This is the shelf in a drone's nose for its flight electronics. Measure x forward from the rear pair of fixing points, y from the centreline.

Supports, all at one height: M4 threads in the frame at x 0 and 16, y ±97.5; M4 nuts on two braces at x 123, y ±72.5; two plastic posts for 2.9 mm screws at x 136, y ±55.

On top: a circuit board on four M3 spacers at x 31 and 79, y ±42.5; a 90 g flight controller centred at x 110; and a hood, held by spacers at (41, ±87) and (125, ±51), whose foam rim runs from x -2 to 139, at y ±81 as far as x 87, then narrowing to ±45 from x 113 on. Two warm modules, 45 and 40 g, hang underneath at x 55, y ±25, and need cooling. Fifteen leads come up in one row at x 13, between y -64 and 71.

The blades excite the frame at up to 133 Hz; stay above that. Build rate is 1,000 a year.

Every support lies at one height, so the deck is a flat plate, laser cut in one pass with no bends. Aluminium 6061, 3 mm thick, spreads the modules' heat and leads it into the frame, which plastic wouldn't do.

The leads need a slot 18 by 146 mm. It leaves only a 31 mm strip at each end to join the plate to the frame's screws, so the plate can't work as a cantilever. The two braces near the tip carry it there, and I estimate a first mode of 170 Hz, to be tested.

The outline leaves at least 1 mm round the hood's foam rim, stays 82 mm wide each side to reach the braces' screws, and widens to 104 mm each side at the frame. The eight spacers press into 4.2 mm holes, so nobody has to hold a nut under the deck. The outline's corners are rounded to 4 mm, the slot's to 6 mm.

CAD program (build123d, mm):

```python
"""Deck. Here x points aft, from the aircraft's middle: the rear pair of fixing points lies at x = -149. The underside is on z = 0."""

from build123d import *

FRONT, REAR, LEFT, RIGHT = -1, 1, -1, 1
SIDES = (LEFT, RIGHT)
CLEAR = {3: 3.4, 4: 4.5, 5: 5.5, 6: 6.6}
CROSS_X = {FRONT: 131, REAR: 116}
CROSS_SCREWS = (65, 80)
NODE_TOP_SCREWS = [(149, 97.5), (165, 97.5)]
DECK_POST = (-285, 55)
DECK_T = 3
BRACE_REACH = 141
SIGNAL_BOARD_AT = (-204, 0)
SIGNAL_HOLES = [(x, y) for x in (-24, 24) for y in (-42.5, 42.5)]
SLOT_X, SLOT = -162, (18, 146)
HOOD_SCREWS = [(-190, 87), (-274, 51)]


def outline(points, radius=0):
    """A sketch through points; a third number rounds that corner, radius rounds the others."""
    with BuildSketch() as sketch:
        turn = sum(a[0] * b[1] - b[0] * a[1] for a, b in zip(points, [*points[1:], points[0]]))
        Polygon(*[p[:2] for p in points[::1 if turn > 0 else -1]], align=None)
        for p in points:
            if r := p[2] if len(p) > 2 else radius:
                fillet(sketch.vertices().sort_by_distance((*p[:2], 0))[0], r)
    return sketch.sketch


def both_sides(half):
    """Closes the points of the right half into a symmetric outline."""
    return [*half, *[(p[0], -p[1], *p[2:]) for p in half[::-1] if p[1]]]


SIGNAL_POSTS = [(SIGNAL_BOARD_AT[0] + x, y) for x, y in SIGNAL_HOLES]
HOOD_POSTS = [(x, side * y) for x, y in HOOD_SCREWS for side in SIDES]
DECK_SCREWS = [(-x, side * y) for x, y in NODE_TOP_SCREWS for side in SIDES]
BRACE_Y = sum(CROSS_SCREWS) / 2
BRACE_TIPS = [(-CROSS_X[FRONT] - BRACE_REACH, side * BRACE_Y) for side in SIDES]

with BuildPart() as deck:
    with BuildSketch():
        add(outline(both_sides([(-143, 104), (-176, 104), (-236, 82), (-281, 82), (-293, 62)]), 4))
        with Locations((SLOT_X, 0)):  # the leads come up here
            RectangleRounded(*SLOT, 6, mode=Mode.SUBTRACT)
        with Locations(*DECK_SCREWS, *BRACE_TIPS):
            Circle(CLEAR[4] / 2, mode=Mode.SUBTRACT)
        with Locations(*[(DECK_POST[0], side * DECK_POST[1]) for side in SIDES]):
            Circle(CLEAR[3] / 2, mode=Mode.SUBTRACT)
        with Locations(*SIGNAL_POSTS, *HOOD_POSTS):
            Circle(2.1, mode=Mode.SUBTRACT)
    extrude(amount=DECK_T)

result = deck.part
```
